A floor robot drives on a swivelling turret, open underneath. This part closes it, keeps the axle in when the robot is lifted, and keeps hair out. Origin: the turret's axis at the floor.

- Turret: rim at z = 8.2, from radius 17.5 to 21. Below the rim, this part turns in an opening of radius 20.
- Screw bosses at (0, ±12.5), faces at z = 8.2, for 2.2 × 6.5 screws.
- Tyres: 20 mm in diameter, from x = 8 to 13 on each side, standing on the floor.
- Axle: 2 mm, z = 10, along x. It lies in slots 2.1 mm wide, open downward, in two cheeks at x = ±14.3. It rocks 1.2° each way.
- The rocker's 3 mm trunnions lie at the same height, in open slots 3.1 mm wide at y = ±7.4.
- A gear on the axle reaches down to z = 3.85.
- Keep at least 2 mm above the floor.

The wheels' load goes up into the turret, not into this part. 200,000 a year.

Only the weight of the axle and its wheels ever rests here, so a thin ABS dish is enough. Its floor lies between z = 2.3 and 3.5: above the 2 mm limit, and 0.35 mm below the gear, or 0.25 mm when the axle rocks.

Two windows of 5.9 × 16.6 mm let the tyres through. At z = 3.5 a tyre is 15.2 mm long, which leaves 0.7 mm at each end, and the 0.45 mm beside it covers the rocking. Larger windows would let in more hair.

Four tongues rise from the floor into the open slots. Those under the axle stop 0.1 mm below its lowest rocking position, and those under the trunnions 0.1 mm below them, so nothing binds and nothing falls out.

A spigot 1 mm high centres the dish in the turret, with gaps for the cheeks. The screw heads sink to z = 6.9, clear of the floor. All of it draws along one axis, so the injection mould is a plain one.

The part in CadQuery (millimetres):

```python
"""Turret cover."""

import math
import cadquery as cq

WALL = 1.5
THIN = 1.3
DRAFT = 0.6
SMALL = (2.2, 6.5)
SHAFT_D = 2
TURRET_R = 18.8
TURRET_SPLIT = 8.2
TURRET_LOW = 2.3
TURRET_SCREW = 12.5
TYRE_D = 20
WHEEL_W = 5
WHEEL_X = 8
AXLE_Z, CHEEK_X = TYRE_D / 2, WHEEL_X + WHEEL_W + 0.6
ROCK = 1.2
TRUNNION_D = 3
TRUNNION_Y = 7.4


def lean(height, angle=DRAFT):
    return height * math.tan(math.radians(angle))


def rock_play():
    """How far an end of the axle rises or falls in its slot."""
    return lean(CHEEK_X + WALL - 0.1, ROCK)


def level(z):
    return cq.Workplane("XY", origin=(0, 0, z))


floor, screws, seat = TURRET_LOW + 1.2, [(0, s * TURRET_SCREW) for s in (-1, 1)], TURRET_SPLIT - THIN
inner = TURRET_R - THIN - 0.15

cover = (
    cq.Workplane("XZ")
    .polyline([
        (0, TURRET_LOW),
        (TURRET_R - 0.6, TURRET_LOW),
        (TURRET_R - 0.2, TURRET_SPLIT),
        (inner, TURRET_SPLIT),
        (inner - 0.1, TURRET_SPLIT + 1),
        (inner - 1, TURRET_SPLIT + 1),
        (inner - 1.1, floor),
        (0, floor),
    ])
    .close()
    .revolve(360, (0, 0, 0), (0, 1, 0))
    .edges("%CIRCLE").edges("<Z")
    .fillet(1.5)
)

# the spigot clears the cheeks
cover = cover.cut(
    level(TURRET_SPLIT)
    .pushPoints([(s * (CHEEK_X + 0.65), 0) for s in (-1, 1)])
    .rect(WALL + 0.6, 2 * TURRET_R)
    .extrude(1)
)

# tongues that shut the slots of axle and trunnions
cover = cover.union(
    level(floor)
    .pushPoints([(s * (CHEEK_X + 0.7), 0) for s in (-1, 1)])
    .rect(1.2, 1.9)
    .extrude(AXLE_Z - SHAFT_D / 2 - rock_play() - 0.1 - floor, taper=DRAFT)
)
cover = cover.union(
    level(floor)
    .pushPoints([(0, s * (TRUNNION_Y - 0.3)) for s in (-1, 1)])
    .rect(TRUNNION_D - 0.2, 1.2)
    .extrude(AXLE_Z - TRUNNION_D / 2 - 0.1 - floor, taper=DRAFT)
)

# screw bosses, with their holes
cover = cover.union(
    level(floor)
    .pushPoints([(0, y * 1.05) for _, y in screws])
    .slot2D(TURRET_SCREW * 0.1 + 7.2, 7.2, 90)
    .extrude(TURRET_SPLIT - floor, taper=DRAFT)
)
cover = cover.cut(
    level(TURRET_LOW).pushPoints(screws).circle(4.8 / 2).extrude(seat - TURRET_LOW, taper=1)
)
cover = cover.cut(
    level(seat).pushPoints(screws).circle((SMALL[0] + 0.3) / 2).extrude(TURRET_SPLIT - seat)
)

# wheel openings
cover = cover.cut(
    level(TURRET_LOW)
    .pushPoints([(s * (WHEEL_X + WHEEL_W / 2), 0) for s in (-1, 1)])
    .rect(WHEEL_W + 0.9, 16.6)
    .extrude(floor - TURRET_LOW)
)

result = cover
```
